The robot's riser stands on four square posts, and each post needs a foot that bolts to the carriage. That makes 400 feet a year.

Below is a steel carriage plate with a milled seat 108 mm square, its corners rounded to 11 mm. Four M12 screws come up through it on a 76 mm square, and they reach 17 mm above the seat. Above is a solid steel post, 50 × 50, which is welded on. Its centre lies 12 mm and 15 mm outward from the centre of the screws.

In an emergency stop one foot is pulled with about 45 kN or pushed with about 50 kN. All four feet must bear in one plane, because the robot's accuracy rests on them. The screws can be reached only from below.

With access only from below, the foot itself has to be the nut. It is a plate 100 × 100 with four M12 threads right through.

S235 is enough and welds well to the post. The plate is cut from 20 mm stock, tapped while it is still loose, and welded to its post. Welding pulls the feet out of plane, so only then are all four skimmed to 18 in one setting, which gives the flat face that the carriage needs. The screws then engage 17 mm, or 1.4 diameters, and stop 1 mm short of the top. That matters at one corner, where the post stands partly over the hole.

The 100 mm square leaves at least 10 mm beyond the post's outer sides for the weld, except at that corner, where both sides run out over the hole. There the weld must stop 15 mm short of the post's corner on either side, or it runs into the thread. The 170 mm of weld that remain take the 45 kN at 53 MPa with a throat of 5 mm.

In the 108 mm seat the foot has 4 mm of room along its sides and 1 mm at its corners.

The part in FreeCAD (millimetres):

```python
"""Riser pad, as it is once welded and skimmed; z = 0 is the face on the carriage."""

import FreeCAD as App
import Part
from FreeCAD import Vector

SKIM = 2  # milled off the rolled and welded faces that carry the arm


def grid(wide, long, z=0.0):
    return [
        Vector(-wide / 2, -long / 2, z),
        Vector(wide / 2, -long / 2, z),
        Vector(wide / 2, long / 2, z),
        Vector(-wide / 2, long / 2, z),
    ]


PAD = 100
PAD_T = 20 - SKIM
PAD_HOLES = [Part.makeCylinder(12 / 2, PAD_T, p) for p in grid(76, 76)]


def make_riser_pad():
    pad = Part.makeBox(PAD, PAD, PAD_T, Vector(-PAD / 2, -PAD / 2, 0))
    return pad.cut(PAD_HOLES)


result = make_riser_pad()
Part.show(result)
```
